The ratings and serial number of a current transformer have to stay readable for its whole life in a damp indoor cubicle at up to 50 °C. They go on one upright side of the resin body, a smooth flat area 53 mm wide and 108 mm high, and the part's centre lies 85 mm above the floor. Cables and hands may brush past it, but it carries no load. One is applied by hand to each unit after the electrical test, 6,000 a year.

Paper would swell in the damp, so the label is white polyester film with an adhesive back, 0.2 mm thick.

At 34 by 62 mm it uses the height of the side for lines of text. It leaves 9.5 mm free at each long edge, so it can be placed by hand without overhanging.

The corners are rounded to 1.5 mm, because sharp ones lift first when something brushes past. A plain outline like this is cut on a steel-rule die.

CAD program (CadQuery, mm):

```python
"""Rating label, drawn lying flat: the origin is the centre of its adhesive back, 85 mm above the floor in use; Y is up and Z points out of the body."""

import cadquery as cq

FILM = 0.2
LABEL_W = 34
LABEL_H = 62
LABEL_R = 1.5

label = (
    cq.Workplane("XY")
    .rect(LABEL_W, LABEL_H)
    .extrude(FILM)
    .edges("|Z")
    .fillet(LABEL_R)
)

result = label
```
